- Closes the end of a hollow sheet-steel shelf and holds a push handle.
- Datum: the middle of the shelf's end face.
- The shelf is a welded box of 1.5 mm sheet. Its opening is 387 mm wide and 59 mm high, and the end must finish flush.
- The handle is held by two M6 screws at 155 mm to either side, at mid-height. They come from outside; nobody can reach behind once the box is closed.
- The handle reaches 112 mm out and is as high as the shelf, 62 mm. It bears 300 N downward at its outer edge.
- 300 a year.

Nobody can hold a nut behind this part, so it has to carry the threads itself. The shelf's own 1.5 mm sheet would give an M6 screw only a pitch and a half.

At its outer edge the handle's load makes 300 × 0.112 = 33.6 N·m. The handle tips about its lower edge, 31 mm below the screws, so each screw pulls with about 540 N. A 6 mm plate of S235 gives six full pitches, ample for that, and spreads the pull into the welds round its edge.

The plate is laser cut to 387 × 59 mm with 2 mm corners. That is the opening's own size, with no play to slide it in, so it is welded to the shelf's top sheet first and the rest of the box is closed round it. The welds are ground flush. The two M6 holes go right through.

The part in CadQuery (millimetres):

```python
"""Shelf end. The datum, the middle of the end face, lies at (600, 0, 999); x points out of the shelf, z up."""

import cadquery as cq

STAND_W = 390
STAND_T = 1.5
STAND_PLATE = 6
SHELF_TOP = 1030
SHELF_END = 600
SHELF_NOSE = 62
STAND_INSIDE = STAND_W - 2 * STAND_T
HANDLE_BOLT = 6
HANDLE_BOLT_Y = 155

HANDLE_BOLTS = [(side * HANDLE_BOLT_Y, 0) for side in (-1, 1)]


def make_shelf_end():
    return (
        cq.Workplane("YZ", origin=(SHELF_END - STAND_PLATE, 0, SHELF_TOP - SHELF_NOSE / 2))
        .rect(STAND_INSIDE, SHELF_NOSE - 2 * STAND_T)
        .extrude(STAND_PLATE)
        .edges("|X")
        .fillet(2)
        .faces(">X")
        .workplane(origin=(SHELF_END, 0, SHELF_TOP - SHELF_NOSE / 2))
        .pushPoints(HANDLE_BOLTS)
        .hole(HANDLE_BOLT)
    )


result = make_shelf_end()
```
